Each leg of a 400 g walking robot is a box that hangs from a servo by its top panel. Datum: the hip axis, in the middle of the panel, x sideways, y to the rear, in mm.

- The box is 20 × 34 outside, with 2.5 walls. Front and rear walls have notches 3.2 wide at x = ±3, side walls at y = ±3 and ±9.
- A four-arm plastic horn lies on top. Tapping screws, 2 mm, enter it from below at (0, ±7) and (±5, 0).
- The servo's centre screw, with a 4 mm head, is driven from inside the leg once the horn is on.
- A glued block below, 4.5 thick, lies against the rear wall from y = 10 to 14.5 and has a tab 2.8 wide to locate it here.
- Loads: 0.16 N·m of twist about the hip, and 94 N·mm of roll about y when the robot stands on one foot.
- Two per robot, 100 a year.

All of the leg's load passes through this small panel, so the holes come first. The four horn screws share the twist in proportion to their radius: 160 / (2 × 7² + 2 × 5²) = 1.08 N per mm, or 7.6 N on each outer one. On 2 × 2.5 mm of card that is 1.5 MPa. The side screws, 10 mm apart, take the roll as 9.4 N each. Without them the horn could rock on its narrow long arms.

Those holes are 2.2 mm, so that the screws draw the card against the horn and bite only in the plastic. The centre hole is 4.6 mm, which passes the 4 mm screw head and the driver.

A slot 3 mm wide and 4.5 mm long, open to the rear, takes the block's tab and still leaves 1.9 mm of card to the nearest screw hole.

The panel is laser-cut from 2.5 mm card, with 3 mm fingers all round.

CAD program (CadQuery, mm):

```python
"""Leg top."""

import cadquery as cq

T = 2.5  # panels
PLY = 1.5  # each ply of the glued block
CLEAR = 2.2
DRIVER_WAY = 4.6  # passes the centre screw's head and the driver
FINGERS = 4  # along an edge, where no other count is given
HIP_SCREW_R = 7
CROSS_SCREW_R = 5
LEG_W = 20
LEG_D = 34
LEG_FINGER = 3
LEG_FINGERS_X = 2
LEG_FINGERS_Y = 4
HIP_SCREWS = [(0, HIP_SCREW_R), (0, -HIP_SCREW_R), (CROSS_SCREW_R, 0), (-CROSS_SCREW_R, 0)]
CLEAT_PLIES = 3


def deck(width, depth, finger_x, finger_y, count_x=FINGERS, count_y=FINGERS, t=T):
    """A floor or top: fingers all round."""
    body = cq.Workplane("XY").rect(width - 2 * t, depth - 2 * t).extrude(t)
    along_x = cq.Workplane("XY").rarray(2 * finger_x, 1, count_x, 1).rect(finger_x, depth).extrude(t)
    along_y = cq.Workplane("XY").rarray(1, 2 * finger_y, 1, count_y).rect(width, finger_y).extrude(t)
    return body.union(along_x).union(along_y)


# takes the glued block's tab
tab_slot = (
    cq.Workplane("XY")
    .box(LEG_FINGER, CLEAT_PLIES * PLY, T, centered=(True, False, False))
    .translate((0, LEG_D / 2 - T - CLEAT_PLIES * PLY, 0))
)

panel = (
    deck(LEG_W, LEG_D, LEG_FINGER, LEG_FINGER, LEG_FINGERS_X, LEG_FINGERS_Y)
    .faces(">Z")
    .workplane(origin=(0, 0, 0))
    .hole(DRIVER_WAY)
    .faces(">Z")
    .workplane(origin=(0, 0, 0))
    .pushPoints(HIP_SCREWS)
    .hole(CLEAR)
    .cut(tab_slot)
)

result = panel
```
